Short uprights are needed inside a welded frame that steadies tall loads on a forklift.

- The frame has three horizontal tubes, 50 mm square, one above another at 155 mm centres.
- Three uprights stand in each of the two gaps, at the centre and 320 mm either side.
- They share a push between the tubes: up to 550 N front to back across one upright.
- The front must have no edges that glass could catch on.
- Indoor use; 1,200 a year.

The gap is 155 − 50 = 105 mm, which sets the length. Strength hardly matters: with both ends fixed, 550 N over 105 mm gives 29 N m, or about 4 MPa in a 50 mm square tube with a 3 mm wall.

I choose that section for its faces. It is as deep as the horizontal tubes, so front and back come out flush. Those tubes have corners of 6 mm radius, though, so a square-cut end leaves a groove at the front and back of each joint, 6 mm high at the face. The weld must fill it and be ground flush at the front, so that no edge is left for the glass to catch. A flat bar would be lighter but would leave its ends in the middle of the tube walls, away from the stiff sides.

It is S235 hollow section with two square saw cuts. There are no holes and no top or bottom, so all six are alike and can't be fitted wrongly.

The part in build123d (millimetres):

```python
"""Stabiliser stub."""

from build123d import *

def box_section(width, height, wall):
    """Cold-formed hollow section, EN 10219: the outer corner radius is twice the wall."""
    with BuildSketch() as section:
        RectangleRounded(width, height, 2 * wall)
        RectangleRounded(width - 2 * wall, height - 2 * wall, wall, mode=Mode.SUBTRACT)
    return section.sketch


def plate(plane, thickness, shape, *cuts):
    """A flat piece: the shape less the cuts, extruded from the plane."""
    with BuildPart() as part:
        with BuildSketch(plane):
            add(shape)
            for cut in cuts:
                add(cut, mode=Mode.SUBTRACT)
        extrude(amount=thickness)
    return part.part


GRID_TUBE = (50, 50, 3)
GRID_ZS = (1190, 1345, 1500)
GRID_STUB_LENGTH = GRID_ZS[1] - GRID_ZS[0] - GRID_TUBE[0]

result = plate(Plane.XY, GRID_STUB_LENGTH, box_section(*GRID_TUBE))
```
